In a palletizing robot this link keeps the wrist level: it joins two parallel levers whose pins are 1,120 mm apart. Measured outward from the wrist lever's face, the wrist pin offers room for an eye from 2 to 64 mm, and the other pin, which comes from the opposite side, from 32 back to −30; the wrist's cast post bulges to about 6 beside the link. Each eye holds two taper roller bearings 30 × 55 × 17, a 40 × 55 × 7 seal toward its lever, and a Ø80 cap with four M5 screws on Ø68. The bag's weight pulls with 3 kN; take 10 kN either way for an emergency stop. Dusty hall, 200 a year.

If this link broke, the bag would tip, so I choose ductile iron, which takes shocks better than grey. Sand casting gives both offset eyes and the shank in one piece.

The shank is straight in side view, 54 mm high and 30 thick at its middle. The eyes' centres lie 32 mm apart across the arm, so the pull also bends it. Near an eye, at the 6.6 mm fixture hole, 10 kN gives about 7 MPa of tension and 22 of bending. Buckling would take over 100 kN.

Toward the wrist the shank is set out by 7 mm. Its inner face then runs 10 mm from the lever's face, clear of the post.

Each eye is bored from both sides to a P7 press fit for the bearings' outer rings, with a 5 mm shoulder left between them.

The part in build123d (millimetres):

```python
"""Front rod. The wrist's pin is at x = 1120, the other lever's at x = 0. z points outward, and the wrist lever's face is at z = 114."""

import math
from bisect import bisect
from itertools import accumulate
from typing import NamedTuple
from build123d import *

class Holes(NamedTuple):
    """Like holes in a face that looks along its z. In a tapped hole, depth is that of the thread."""
    face: Plane
    spots: list
    d: float
    depth: float
    kind: str = "drilled"  # or "tapped", "reamed"
    through: bool = False
    sink: tuple = (0, 0)  # counterbore or spot face: diameter, depth
    fine: float = 0  # pitch of a fine thread

    @property
    def pitch(self):
        return self.fine or COARSE[self.d]

    @property
    def core(self):
        """The tap drill."""
        return round(self.d - self.pitch + 0.001, 1)

    def places(self, lift=0.0, turn=0.0):
        """Where the screws of these holes bear, lift above the face."""
        return [self.face.location * Pos(x, y, lift - self.sink[1]) * Rot(0, 0, turn) for x, y in self.spots]


class Seat(NamedTuple):
    """A round seat: faced to a diameter, then bored in steps (diameter, depth). A step that names a fit (such as "H7") has a lead-in."""
    face: Plane
    faced: float
    steps: tuple = ()


class Taper(NamedTuple):
    bore: float
    outside: float
    width: float
    cup: float
    roller: float
    rollers: int
    angle: float
    lean: float
    apex: float
    slant: float


class Pivot(NamedTuple):
    """Two taper roller bearings, back to back, with a lip seal toward the lever and a cap on the far side."""
    bearing: Taper
    length: float  # of the eye
    gap: float  # between lever and eye
    collar: float  # diameter that the seal runs on
    seal: float  # width
    washer: float
    cap: float
    cap_circle: float
    abutment: float  # outside diameter of spacer and shims: the most that clears the bearings' cages

    @property
    def near(self):
        """Depth of the bearing bore on the lever's side."""
        return SEAL_ROOM + self.bearing.width

    @property
    def far(self):
        return CAP_ROOM + self.bearing.width

    @property
    def shoulder(self):
        """Between the two cups."""
        return self.length - self.near - self.far

    @property
    def spacer(self):
        return self.shoulder - SHIM_T


def ring_of(circle, count, start=0.0):
    return [(circle / 2 * math.cos(a), circle / 2 * math.sin(a)) for a in (math.radians(start + 360 * k / count) for k in range(count))]


def upper(z, x=0.0, y=0.0):
    return Plane((x, y, z), (1, 0, 0), (0, 0, 1))


def under(z, x=0.0, y=0.0):
    """A face that looks down; its y runs against the piece's."""
    return Plane((x, y, z), (1, 0, 0), (0, 0, -1))


COARSE = {3: 0.5, 4: 0.7, 5: 0.8, 6: 1, 8: 1.25, 10: 1.5, 12: 1.75, 16: 2, 20: 2.5}
POINT = 0.3  # height of a drill's point, in diameters
LEAD_IN = 1
RING_PRESS = 0.04
STOCK = 3  # left on a casting where it is machined
DRAFT = 1.5
RISE = 8  # a facing cut clears so far above its face
FIXTURE_HOLE = 6.6  # a casting is screwed to the mill by such holes, which stay open
FOREARM = 1120
SEAL_ROOM = 10
CAP_ROOM = 13
SHIM_T = 1
ROD_PIVOT = Pivot(Taper(30, 55, 17, 13, 5.9, 19, 15.996, 14.064, -76.837, 87.448), 62, 2, 40, 7, 40, 80, 68, 36)  # 32006
CAP_SCREW = 5
LEVER_T = 38
EYE_D = 84
INNER_LEVER = 76  # the wrist's lever: from here outward, LEVER_T thick
OUTER_LEVER = 148  # the other lever, likewise
ROD_MID = (INNER_LEVER + LEVER_T + OUTER_LEVER) / 2
FRONT_ROD_SET = 7  # toward the wrist its shank is set out, to clear the post
FRONT_ROD_ROWS = [(x, -high, high, ROD_MID + out - half, ROD_MID + out + half, 5, ROD_MID) for x, high, half, out in (
    (0, 34, 14, 0), (140, 29, 14, 0), (FOREARM / 2, 27, 15, FRONT_ROD_SET / 2), (FOREARM - 140, 29, 14, FRONT_ROD_SET), (FOREARM, 34, 14, FRONT_ROD_SET))]
FRONT_ROD_HOLES = Holes(upper(ROD_MID + 22), [(100, 0), (FOREARM - 100, 0)], FIXTURE_HOLE, 40, through=True)


def turned(outline, at=Plane.XY):
    """A solid of revolution about the z of at, from its corners (radius, z)."""
    return Solid.revolve(Face(Wire.make_polygon([(r, 0, z) for r, z in outline])), 360, Axis.Z).moved(at.location)


def drill_depth(holes):
    """How deep the drill's full diameter goes."""
    return holes.depth + (0 if holes.through else {"drilled": 0, "reamed": 2, "tapped": 3 * COARSE.get(holes.d, 0)}[holes.kind])


def bored(*features):
    """What the tools take away for seats and groups of holes."""
    solids = []
    for f in features:
        if isinstance(f, Seat):
            outline, top = [(0, RISE), ((f.faced or f.steps[0][0] + 2 * LEAD_IN * len(f.steps[0][2:])) / 2, RISE)] + [(f.faced / 2, 0)] * bool(f.faced), 0
            for d, depth, *fit in f.steps:
                outline += [(d / 2 + LEAD_IN, -top), (d / 2, -top - LEAD_IN)] if fit else [(d / 2, -top)]
                outline, top = outline + [(d / 2, -depth)], depth
            solids.append(turned(outline + [(0, -top)], f.face))
            continue
        r, (sink, sunk) = f.d / 2, f.sink
        outline = [(0, 3), (sink / 2, 3), (sink / 2, -sunk), (r, -sunk)] if sink else [(0, 3), (r, 3)]
        if f.through:
            outline += [(r, -f.depth - 3), (0, -f.depth - 3)]
        else:
            core, deep = {"drilled": f.d, "reamed": f.d - 0.2}.get(f.kind) or f.core, drill_depth(f)
            full = deep - 0.5 if f.kind == "reamed" else f.depth
            outline += [(r, -full)] + [(core / 2, -full), (core / 2, -deep)] * (f.kind != "drilled") + [(0, -deep - POINT * core)]
        solids += [turned(outline, Plane(f.face.location * Pos(x, y))) for x, y in f.spots]
    return solids


def drafted_round(d, low, mid, high, at=Plane.XY, hole=False):
    """A boss that is widest at the parting, mid; or a hole that is narrowest there."""
    slope = math.tan(math.radians(DRAFT + 0.5)) * (1 if hole else -1)
    return turned([(0, low), (d / 2 + (mid - low) * slope, low), (d / 2, mid), (d / 2 + (high - mid) * slope, high), (0, high)], at)


def link_section(x, y0, y1, z0, z1, n, mid, slope):
    """A link's outline at x: y0 to y1 wide at the parting, z0 to z1 thick. n: 2 an ellipse, 6 nearly square. Both halves lean in by slope."""
    y, half, edges = (y0 + y1) / 2, (y1 - y0) / 2, []
    for high in (z1 - mid, z0 - mid):
        lean = min(slope * abs(high), 0.6 * half)
        turns = [k * math.pi / 400 for k in range(401)]
        rise = [abs(math.sin(t)) ** (2 / n) if 0 < k < 400 else 0 for k, t in enumerate(turns)]
        fine = [Vector(x, y + (half - lean * r) * math.copysign(abs(math.cos(t)) ** (2 / n), math.cos(t)), mid + high * r) for t, r in zip(turns, rise)]
        run = [0, *accumulate((b - a).length for a, b in zip(fine, fine[1:]))]
        spots = [(bisect(run, s := run[-1] * k / 20) - 1, s) for k in range(1, 20)]
        points = [fine[0], *(fine[i] + (fine[i + 1] - fine[i]) * ((s - run[i]) / (run[i + 1] - run[i])) for i, s in spots), fine[-1]]
        ways = [Vector(0, -lean, way * high).normalized() * (run[-1] / 20) for way in (1, -1)]
        edges.append(Edge.make_spline(points, ways, parameters=list(range(21)), scale=False))
    return Wire(edges)


def evened(rows, count):
    """Rows at even steps, on curves that pass through the given ones and never overshoot them."""
    steps = [math.hypot(b[0] - a[0], max(abs(v - u) for u, v in zip(a[1:5], b[1:5]))) for a, b in zip(rows, rows[1:])]
    rates = [[(v - u) / h for u, v in zip(a, b)] for a, b, h in zip(rows, rows[1:], steps)]
    slopes = [rates[0], *([2 * p * q / (p + q) if p * q > 0 else 0 for p, q in zip(a, b)] for a, b in zip(rates, rates[1:])), rates[-1]]
    out = []
    for i in range(count):
        s, k = i * sum(steps) / (count - 1), 0
        while k < len(steps) - 1 and s > steps[k]:
            s, k = s - steps[k], k + 1
        t, h = s / steps[k], steps[k]
        out.append([(1 + 2 * t) * (1 - t) ** 2 * a + t * (1 - t) ** 2 * h * p + t * t * (3 - 2 * t) * b + t * t * (t - 1) * h * q for a, b, p, q in zip(rows[k], rows[k + 1], slopes[k], slopes[k + 1])])
    return out


def lofted(rows, count):
    rows = evened(rows, count)
    near = [(rows[max(k - 1, 0)], rows[min(k + 1, count - 1)]) for k in range(count)]
    steep = [min(math.hypot(1, max(abs(b[1] - a[1]), abs(b[2] - a[2])) / (b[0] - a[0])), 3) for a, b in near]
    return Solid.make_loft([link_section(*row, math.tan(math.radians(DRAFT)) * s) for row, s in zip(rows, steep)])


def eye_features(pivot, face):
    """Both bores of a pivot's eye and the cap's screw holes; face is the eye's side toward the lever."""
    outside, back = pivot.bearing.outside, Plane(face.location * Pos(0, 0, -pivot.length) * Rot(180, 0, 0))
    return (Seat(face, pivot.cap + 12, ((outside - RING_PRESS, pivot.near, "P7"), (outside - 7, pivot.length - pivot.far + 1))),
            Seat(back, pivot.cap + 12, ((outside - RING_PRESS, pivot.far, "P7"),)),
            Holes(back, ring_of(pivot.cap_circle, 4, 45), CAP_SCREW, 12, "tapped"))


ON_INNER, ON_OUTER = INNER_LEVER + LEVER_T + ROD_PIVOT.gap, OUTER_LEVER - ROD_PIVOT.gap
FRONT_ROD_EYES = (upper(ON_OUTER), under(ON_INNER, FOREARM))


def rod_casting(rows, eyes):
    with BuildPart() as casting:
        add(lofted(rows, 20))
        for eye in eyes:
            x, (low, high) = eye.origin.X, sorted((eye.origin.Z, eye.offset(-ROD_PIVOT.length).origin.Z))
            add(drafted_round(EYE_D + 2, low - STOCK, ROD_MID, high + STOCK, upper(0, x)))
            add(drafted_round(ROD_PIVOT.bearing.outside - 13, low - 6, ROD_MID, high + 6, upper(0, x), hole=True), mode=Mode.SUBTRACT)
    return casting.part


def lift(z):
    return Pos(0, 0, z)


rows = FRONT_ROD_ROWS
eyes = FRONT_ROD_EYES
holes = FRONT_ROD_HOLES

with BuildPart() as link:
    add(rod_casting(rows, eyes))
    for feature in (*eye_features(ROD_PIVOT, eyes[0]), *eye_features(ROD_PIVOT, eyes[1]), holes):
        add(bored(feature), mode=Mode.SUBTRACT)

result = link.part
```
